We need an intermediate shaft for a two-stage chain drive in a prosthetic leg, ten a year. It takes power from a large sprocket and passes it on through 8 teeth for 270H chain (8.5 mm pitch, 5 mm bush, teeth 4.4 wide).

Along the axis, from the leg's load line in mm:
- bearing 8 × 19 × 6 at 18 to 24
- large sprocket at 27.7 to 30.5, bore 14, with four M3 screws and two 3 mm dowels on a radius of 13.5, all 60° apart, the dowels opposite each other
- the 8 teeth at 38.6 to 43
- bearing 10 × 26 × 8 at 48 to 56

A fixed hexagon bar, 4 mm across flats, runs through the shaft from end to end and must not touch it.

Worst case: 30 N m, with 2.8 kN of pull on the 8 teeth and 0.64 kN on the large sprocket. The chains are waxed, and wear of the teeth matters.

Eight teeth at this pitch have a root circle of only 17 mm. Over a neck of 12.6 mm a separate sprocket would have 2.2 mm of metal left, too little for a key. So the teeth are cut in one with the shaft.

42CrMo4 suits both jobs: a tough core, and teeth that can be hardened against the chain. The blank is turned, the teeth are milled and hardened, then journals and pilot are ground.

The 5.2 mm bore clears the bar's 4.6 mm corners. In the neck beside the teeth, 30 N m gives 80 MPa of shear. With both pulls taken in one plane, bending is 20 N m/191 mm³ = 105 MPa. Together they make an equivalent stress of about 175 MPa, which is safe.

A 33 mm flange, 3.2 thick, carries the large sprocket on a 13.98 mm pilot, with four M3 threads and two dowel holes. The 8 mm journal at one end and the 10 mm one at the other follow the bearings. The larger is next to the higher pull.

The model, in FreeCAD:

```python
"""Slow shaft."""

import math
import FreeCAD as App
import Part
from FreeCAD import Vector


def polar(radius, angle, centre=(0, 0)):
    return centre[0] + radius * math.cos(math.radians(angle)), centre[1] + radius * math.sin(math.radians(angle))


def bearing_of(a, b):
    return math.degrees(math.atan2(b[1] - a[1], b[0] - a[0]))


def arcs_of(circles):
    """Where a band, laid anticlockwise round circles (x, y, r), meets each and how far it turns there. A negative r lies outside the band."""
    normals = [bearing_of(a, b) - math.degrees(math.acos(round((a[2] - b[2]) / math.dist(a[:2], b[:2]), 11))) for a, b in zip(circles, circles[1:] + circles[:1])]
    return [(start, (end - start) % 360 if circle[2] > 0 else -((start - end) % 360)) for circle, start, end in zip(circles, normals[-1:] + normals, normals)]


LEAD = 0.4
BED, VAULT = 24, 48  # inner faces of the 8 mm and the 10 mm bearing
INNER_LINE, OUTER_LINE = 29.1, 40.8  # middle planes of the large sprocket and of the 8 teeth
SLOW_BEARING = (10, 26, 8, 15.1)
FLOOR_BEARING = (8, 19, 6, 11.5)
HEAVY = dict(pitch=8.5, tooth=4.4, seat=2.58, tip=1.1, rise=1.3)
LIGHT = dict(tooth=2.8)
LAST_TEETH = (29, 8)
INNER_WHEEL, OUTER_WHEEL = INNER_LINE - LIGHT["tooth"] / 2, OUTER_LINE - HEAVY["tooth"] / 2
OVERSIZE = 0.005
SMALL_DOWEL_SEAT = 2.98
FLANGE_D = 33
FLANGE_T = 3.2
FLANGE_CIRCLE = 13.5
HUB_D = 14
SLOW_NECK = 12.6
SCREW_ANGLES, DOWEL_ANGLES = (60, 120, 240, 300), (0, 180)
TIE_ROOM = 5.2


def wrap(*wheels):
    """The face inside a band laid anticlockwise round circles (x, y, r). A negative r lies outside the band."""
    circles = list(wheels)
    edges = []
    for a, b, (start, turned) in zip(circles, circles[1:] + circles[:1], arcs_of(circles)):
        end = start + turned
        edges.append(Part.Arc(*[Vector(*polar(a[2], start + turned * share, a), 0) for share in (0, 0.5, 1)]).toShape())
        leave, meet = polar(a[2], end, a), polar(b[2], end, b)
        if math.dist(leave, meet) > 1e-4:
            edges.append(Part.LineSegment(Vector(*leave, 0), Vector(*meet, 0)).toShape())
    return Part.Face(Part.Wire(edges))


def holes(points, d, mouth, end):
    """Tools for holes from the level of their mouth to that of their end."""
    return [Part.makeCylinder(d / 2, end - mouth, Vector(x, y, mouth)) for x, y in points]


def stepped(start, *steps, lead=LEAD):
    """A turned piece: (diameter, level at which it ends) in turn, with both ends chamfered."""
    pieces, z = [], start
    for d, end in steps:
        pieces.append(Part.makeCylinder(d / 2, end - z, Vector(0, 0, z)))
        z = end
    body = pieces[0].multiFuse(pieces[1:]).removeSplitter()
    rims = [e for e in body.Edges if min(abs(e.CenterOfMass.z - start), abs(e.CenterOfMass.z - z)) < 1e-3]
    return body.makeChamfer(lead, rims)


def circle_of(radius, angles, centre=(0, 0)):
    return [polar(radius, angle, centre) for angle in angles]


AXIS = [(0, 0)]


def tip_circle(teeth, chain):
    return chain["pitch"] / 2 / math.tan(math.pi / teeth) + chain["rise"]


def sprocket_outline(teeth, chain):
    seats = [(*polar(chain["pitch"] / 2 / math.sin(math.pi / teeth), 360 * k / teeth), -chain["seat"]) for k in range(teeth)]
    tips = [(*polar(tip_circle(teeth, chain), 360 * (k + 0.5) / teeth), chain["tip"]) for k in range(teeth)]
    return wrap(*[circle for pair in zip(seats, tips) for circle in pair])


INNER_END = (BED - FLOOR_BEARING[2], (FLOOR_BEARING[0] + OVERSIZE, BED))
SLOW_STEPS = (*INNER_END, (11, INNER_WHEEL - 0.5), (HUB_D - 0.02, INNER_WHEEL + LIGHT["tooth"]), (FLANGE_D, INNER_WHEEL + LIGHT["tooth"] + FLANGE_T),
              (SLOW_NECK, VAULT), (SLOW_BEARING[0] + OVERSIZE, VAULT + SLOW_BEARING[2]))


def lay_shaft(steps, teeth, chain, wheel, flange, dowels):
    sprocket = sprocket_outline(teeth, chain).extrude(Vector(0, 0, chain["tooth"]))
    sprocket.translate(Vector(0, 0, wheel))
    shaft = stepped(*steps).fuse(sprocket).removeSplitter()
    tools = holes(AXIS, TIE_ROOM, steps[0], steps[-1][1])
    tools += holes(circle_of(FLANGE_CIRCLE, SCREW_ANGLES), 3, flange, flange + FLANGE_T)
    tools += holes(circle_of(FLANGE_CIRCLE, dowels), SMALL_DOWEL_SEAT, flange, flange + FLANGE_T)
    return shaft.cut(tools)


SLOW_SHAFT = (SLOW_STEPS, LAST_TEETH[1], HEAVY, OUTER_WHEEL, INNER_WHEEL + LIGHT["tooth"], DOWEL_ANGLES)

result = lay_shaft(*SLOW_SHAFT)
Part.show(result)
```
